Each jaw shaft of a sealed gripper turns in two of these, one in each side wall.

Sizes are depths below the wall's outer face:
- Wall, part of the aluminium housing: hole 28 H7, less 0.025 for the housing's hard coat, with a counterbore 34 across and 2.65 deep; the wall ends at 20.5 mm from the middle plane, which is 11 mm deep.
- Shaft: 19.93 mm, hardened and ground, swinging 92°.
- A lever on the shaft has its flank at 13.5 mm and needs to be kept in the middle.
- Outside, a thrust washer 20 x 28 x 1 runs between this part and the jaw, whose face is 0.5 mm outside the wall.
- An O-ring 20 x 2 must seal the shaft here, to IP67.

Radial load reaches 3.3 kN. Greased at assembly; coolant and chips outside; -10 to 90 °C. Quantity: 1,200 a year.

Slow swinging under load, with grease, suits phosphor bronze. The part is turned; seat and bore come from one chucking so that the shafts line up.

The outside is 28.05, a press fit in the wall. A flange 33 x 2 sits in the counterbore and ends 0.65 below the wall's face. With the washer on, 0.15 mm is left to the jaw.

The length of 12.6 takes the inner end to within 0.25 mm of the lever, so the two bushes of a shaft keep the lever central.

A recess 23.2 x 2.7 in the mouth holds the O-ring: a gap of 1.64 squeezes its 2 mm cord by 18 %. The thrust washer closes the recess. A groove 1.5 wide stores grease. About 7.9 mm of bore still carries load, so 3.3 kN gives 3,300 / (20 × 7.9) = 21 MPa.

The model, in build123d:

```python
"""Shaft bush. Bronze bearing, with a groove for grease and the shaft's seal in its mouth.

z = 0 is the flange's outer face, 0.65 below the wall's; the lever lies toward -z.
"""

from build123d import *

PRESS = 0.05  # interference of the bronze bushes; the housing's hard coat adds 0.025
LEAD = 0.5  # lead-in chamfer
SHAFT_D = 20
BUSH_D, BUSH_L, BUSH_FLANGE_D, BUSH_FLANGE = 28, 12.6, 33, 2
BUSH_SEAL_D, BUSH_SEAL_W = 23.2, 2.7
GREASE_D, GREASE_W, GREASE_Z = 21, 1.5, -8
DOWN = (Align.CENTER, Align.CENTER, Align.MAX)


def ring_cut(inner_d, outer_d, z, width):
    """Takes a ring about the z axis out of a turned piece."""
    with BuildPart(mode=Mode.PRIVATE) as ring:
        with BuildSketch(Plane.XY.offset(z)):
            Circle(outer_d / 2)
            Circle(inner_d / 2, mode=Mode.SUBTRACT)
        extrude(amount=width)
    add(ring.part, mode=Mode.SUBTRACT)


def rims(part, *places):
    """The circular edges at the given (diameter, z)."""
    return [e for e in part.edges().filter_by(GeomType.CIRCLE) if any(abs(2 * e.radius - d) < 0.005 and abs(e.arc_center.Z - z) < 0.005 for d, z in places)]


with BuildPart() as bush:
    Cylinder((BUSH_D + PRESS) / 2, BUSH_L, align=DOWN)
    Cylinder(BUSH_FLANGE_D / 2, BUSH_FLANGE, align=DOWN)
    CounterBoreHole(SHAFT_D / 2, BUSH_SEAL_D / 2, BUSH_SEAL_W)
    chamfer(rims(bush, (BUSH_D + PRESS, -BUSH_L), (SHAFT_D, -BUSH_L)), LEAD)
    chamfer(rims(bush, (BUSH_FLANGE_D, 0), (BUSH_SEAL_D, 0)), 0.3)
    ring_cut(SHAFT_D / 2, GREASE_D, GREASE_Z, GREASE_W)

result = bush.part
```
